Where a motor's 6 mm power cable enters, under a small hood, a soft piece has to hold it and close the opening. Sizes in mm: height above the casting's top, z inward from the hood's front.
- Cable: crosses the hood's front at height 5 and slopes 30° down into the motor.
- A hexagonal ring, 7 across flats, is crimped on the jacket from 2 to 5 along the cable. Pull, push and twist must pass from it to the hood and casting.
- Hood: front wall z 0 to 1.2, with a round-topped opening 8 wide, 9.2 high. Behind it is a chamber 12 wide and 9.5 high up to a rib at z 7; its roof falls to 8.2 there. The cable passes the rib through an arch 6.6 wide, 5.5 high.
- Casting: a pocket 9 wide, 1.8 deep, z 1 to 5. Behind it, from z 5 to 13, a window 6.8 wide lets the cable through into the motor.
- The hood is pressed down last.
- Up to 100 °C, indoors.
- 20,000 a year.

EPDM takes the heat and stays springy, and moulding gives the odd shape in one piece.

The body fills the chamber from z 1.2 to 7, so the front wall and the rib stop it moving either way. It is 0.4 mm higher than the roof, and the hood squeezes it as it goes down. A foot 9 mm wide and 1.8 mm deep stands in the casting's pocket. It gives the squeeze a floor to press against and resists twist.

In front, a waist 8.4 mm wide and 9.6 mm high is pinched by the opening. A collar 11 mm wide and 1.5 mm thick covers the edge from outside.

The bore follows the cable's 30° slope and is 5.4 mm, so it grips the 6 mm jacket. Inside it, a hexagonal pocket takes the crimped ring. Its ends stop pull and push, and its flats stop twist before it reaches the cores.

CAD program (CadQuery, mm):

```python
"""Power grommet."""

from math import cos, radians, tan
import cadquery as cq

HOOD_W = 30.5
HOOD_L = 15.5
HOOD_H = 11
HOOD_DRAFT = 1
HOOD_SINK = 0.3  # the middle of the back's ellipse lies under the seat, for draft
HOOD_WALL = 1.5
TUNNEL_W = 12
TUNNEL_H = 9.5
HOOD_RIB_T = 1.2
MOUTH = (8, 9.2)  # opening in the front rib, which clamps the grommet's waist: wide, high
SEAT_W = 9  # the grommet's floor, sunk into the casting
SEAT_Z = (1, 5)  # behind the hood's front
POWER_SEAT_DEPTH = 1.8
COLLAR = (11, 10.8, 1.5)  # wide, high, thick
GROMMET_L = 7
SQUEEZE = 0.4  # by the hood
CABLE_GRIP = 0.6  # grommet and crimp ring are so much under their cable
CRIMP_RING = (0.8, 2, 5)  # wall; start and end along the cable, from the hood's front
CABLE_H = 5  # over the body, at the hood's front
CABLE_RISE = 30
POWER_D = 6


def slope(angle):
    return tan(radians(angle))


def arch(width, height, z=0):
    """Round-topped and a little wider at its foot, standing on y = 0."""
    lean = width / 2 * slope(HOOD_DRAFT)
    side = width / 2 + lean
    return (
        cq.Workplane("XY", origin=(0, 0, z))
        .moveTo(-side, 0)
        .lineTo(side, 0)
        .lineTo(width / 2, height - width / 2)
        .threePointArc((0, height), (-width / 2, height - width / 2))
        .close()
    )


def hood_back(wall=0):
    """The hood from the side, a quarter of an ellipse; it is extruded across the hood's width."""
    return (
        cq.Workplane("ZY")
        .workplane(offset=-HOOD_W)
        .center(0, -HOOD_SINK)
        .ellipse(HOOD_L - wall, HOOD_H + HOOD_SINK - wall)
        .extrude(2 * HOOD_W)
    )


# its normal runs along the cable, into the motor
CABLE_AXIS = cq.Plane(origin=(0, CABLE_H, 0), xDir=(1, 0, 0), normal=(0, -slope(CABLE_RISE), 1))


def crimp_hexagon(across):
    """The crimp ring's length of a hexagonal bar, along the cable."""
    _, start, end = CRIMP_RING
    return (
        cq.Workplane(CABLE_AXIS)
        .workplane(offset=start)
        .polygon(6, across / cos(radians(30)))
        .extrude(end - start)
    )


def grommet_bore(cable_d):
    """The cable's way, with the pocket for its crimp ring."""
    return (
        cq.Workplane(CABLE_AXIS)
        .circle((cable_d - CABLE_GRIP) / 2)
        .extrude(5 * HOOD_L / 2, both=True)
        .union(crimp_hexagon(cable_d - CABLE_GRIP + 2 * CRIMP_RING[0]))
    )


cable_d = POWER_D
seat_depth = POWER_SEAT_DEPTH

tunnel = (
    arch(TUNNEL_W, TUNNEL_H + SQUEEZE, HOOD_RIB_T)
    .extrude(GROMMET_L - HOOD_RIB_T)
    .intersect(hood_back(HOOD_WALL - SQUEEZE))
)
waist = arch(MOUTH[0] + SQUEEZE, MOUTH[1] + SQUEEZE).extrude(HOOD_RIB_T)
collar = (
    arch(*COLLAR[:2], -COLLAR[2])
    .extrude(COLLAR[2])
    .faces("<Z")
    .edges("not <Y")
    .fillet(0.5)
)
seat = (
    cq.Workplane("XZ")
    .center(0, (HOOD_RIB_T + SEAT_Z[1]) / 2)
    .rect(SEAT_W, SEAT_Z[1] - HOOD_RIB_T)
    .extrude(seat_depth)
    .edges("|Y")
    .fillet(0.6)
)

result = tunnel.union(waist).union(collar).union(seat).cut(grommet_bore(cable_d))
```
